Datum: the sealing face and the rod's axis; distances run away from the chamber.

- Job: mounts a vacuum pin lifter under an etch chamber, seals it and carries its body.
- Chamber: flat face, M4 holes at ±16 mm.
- Screws: M4 x 17, threaded over the last 5 mm, 3 mm shank behind. They stand 8 mm out with a 1.5 mm washer under the head, and must stay captive.
- Seal: O-ring 10.82 x 1.78.
- Bellows ring: 7.97 mm nose from 0.3 to 2.5 mm, to be welded in from the chamber side; 12 mm body behind.
- Bellows and rod disc, 12 mm across, move behind it.
- Tube: 17 outside, 15 bore, starts at 13 mm, to be welded on round the collar.
- Slider, 12 to 14.9 mm across, stops against it at 20 mm with 90 N.
- Bending: 100 N at 137 mm.
- Corrosive gas; helium leak under 1e-9 atm cm³/s.
- 1,500 a year.

Process gas and vacuum welding call for 316 stainless. Collar, spigot and bores are turned in one chucking, so the tube stands true to the bellows ring. Outline, groove and holes are milled.

The screws fix the thickness at 7.5 mm. A 4.5 mm recess, 5.5 deep, swallows their 5 mm thread, and the last 2 mm is tapped to trap it.

The O-ring groove is 1.35 mm deep, a 24% squeeze. The front layer is 18 mm wide, which leaves 1.2 mm of land outside the groove. It also sets the screw load: 13,700 N mm/9/2 = 760 N each.

A recess of 0.3 mm round the ring's bore keeps the weld bead below the sealing face. Behind the 2.5 mm front wall, a 13 mm bore clears the bellows by 0.5 mm all round. The 14.97 mm spigot centres the tube, and its end at 20 mm is the slider's stop.

The model, in FreeCAD:

```python
"""Flange."""

import math
import FreeCAD as App
import Part
from FreeCAD import Vector

EDGE = 0.3  # lead-in chamfers
BREAK = 0.2  # chamfer at the mouth of the 13 mm bore
SLIP = 0.03  # clearance of a pilot, off the shaft
M1_6, M2, M2_5, M3, M4 = 1.6, 2, 2.5, 3, 4
CLEAR = {M1_6: 1.8, M2: 2.2, M2_5: 2.7, M3: 3.2, M4: 4.5}
MOUNT_SPAN = 32  # two M4 into the chamber's underside
BOSS_T, BOSS_W, BOSS_END_R, BOSS_CORNER_R, BOSS_SLOPE = 4.5, 18, 4.2, 10, 33
PLATE_T, PLATE_W, PLATE_END_R, PLATE_CORNER_R, PLATE_SLOPE = 3, 23, 7.5, 2, 28
FLANGE_T = BOSS_T + PLATE_T
COLLAR_END = 13
SPIGOT_L = 7  # pilots the tube; its end is the front stop
FLANGE_L = COLLAR_END + SPIGOT_L
FLANGE_BORE, FLANGE_WALL = 13, 2.5
WELD_RECESS_D, WELD_RECESS = 9.2, 0.3  # keeps the bead below the sealing face
GROOVE_ID, GROOVE_W, GROOVE_DEPTH = 11, 2.3, 1.35  # face groove for AS568-013: 2% stretch, 24% squeeze
CAPTIVE_RECESS = 5.5  # takes the screw's whole thread, so that it is never in flange and chamber at once
TUBE_D = 17
GUIDE_BORE = 15  # H8
RING_NOSE_D = 8


def stepped(start, *steps):
    """A stepped shaft or bore about Z from z = start; each step is (diameter, z at its end)."""
    cylinders = []
    for d, z in steps:
        cylinders.append(Part.makeCylinder(d / 2, z - start, Vector(0, 0, start)))
        start = z
    return cylinders[0].multiFuse(cylinders[1:])


def rims(part, *places):
    """The circular edges about Z at each (diameter, z)."""
    circles = [e for e in part.Edges if isinstance(e.Curve, Part.Circle)]
    return [e for e in circles
            if any(abs(2 * e.Curve.Radius - d) < 1e-4 and (e.Curve.Center - Vector(0, 0, z)).Length < 1e-4
                   for d, z in places)]


def pair(span):
    return [(span / 2, 0), (-span / 2, 0)]


def lozenge_corners(width, end_r, slope):
    """Where a lozenge's flank meets its long side, and where it touches the round end."""
    a = math.radians(slope)
    touch = (MOUNT_SPAN / 2 + end_r * math.sin(a), end_r * math.cos(a))
    return (touch[0] - (width / 2 - touch[1]) / math.tan(a), width / 2), touch


def lozenge(width, end_r, corner_r, slope, z=0):
    """The outline of a flange layer: two long sides, four flanks, and an end round each screw."""
    (cx, cy), (tx, ty) = lozenge_corners(width, end_r, slope)
    a = math.radians(slope)
    t = corner_r * math.tan(a / 2)  # from a sharp corner to the ends of its round
    sx = cx - t
    fx, fy = cx + t * math.cos(a), cy - t * math.sin(a)
    mx, my = sx + corner_r * math.sin(a / 2), cy - corner_r + corner_r * math.cos(a / 2)
    edges = []
    for s in (1, -1):
        def p(x, y):
            return Vector(s * x, s * y, z)

        edges += [
            Part.LineSegment(p(-sx, cy), p(sx, cy)).toShape(),
            Part.Arc(p(sx, cy), p(mx, my), p(fx, fy)).toShape(),
            Part.LineSegment(p(fx, fy), p(tx, ty)).toShape(),
            Part.Arc(p(tx, ty), p(MOUNT_SPAN / 2 + end_r, 0), p(tx, -ty)).toShape(),
            Part.LineSegment(p(tx, -ty), p(fx, -fy)).toShape(),
            Part.Arc(p(fx, -fy), p(mx, -my), p(sx, -cy)).toShape(),
        ]
    return Part.Face(Part.Wire(edges))


spigot_d = GUIDE_BORE - SLIP
boss = lozenge(BOSS_W, BOSS_END_R, BOSS_CORNER_R, BOSS_SLOPE).extrude(Vector(0, 0, BOSS_T))
plate = lozenge(PLATE_W, PLATE_END_R, PLATE_CORNER_R, PLATE_SLOPE, BOSS_T).extrude(Vector(0, 0, PLATE_T))
shaft = stepped(FLANGE_T, (TUBE_D, COLLAR_END), (spigot_d, FLANGE_L))
flange = boss.multiFuse([plate, shaft]).removeSplitter()
flange = flange.cut(stepped(0, (WELD_RECESS_D, WELD_RECESS), (RING_NOSE_D, FLANGE_WALL), (FLANGE_BORE, FLANGE_L)))
flange = flange.removeSplitter()
flange = flange.makeChamfer(EDGE, rims(flange, (TUBE_D, COLLAR_END), (spigot_d, FLANGE_L), (RING_NOSE_D, FLANGE_WALL)))
flange = flange.makeChamfer(BREAK, rims(flange, (FLANGE_BORE, FLANGE_L)))

groove = Part.makeCylinder(GROOVE_ID / 2 + GROOVE_W, GROOVE_DEPTH)
groove = groove.cut(Part.makeCylinder(GROOVE_ID / 2, GROOVE_DEPTH))
flange = flange.cut(groove)

for x, y in pair(MOUNT_SPAN):
    flange = flange.cut(Part.makeCylinder(M4 / 2, FLANGE_T + 2, Vector(x, y, -1)))
    flange = flange.cut(Part.makeCylinder(CLEAR[M4] / 2, CAPTIVE_RECESS, Vector(x, y, 0)))

result = flange.removeSplitter()
Part.show(result)
```
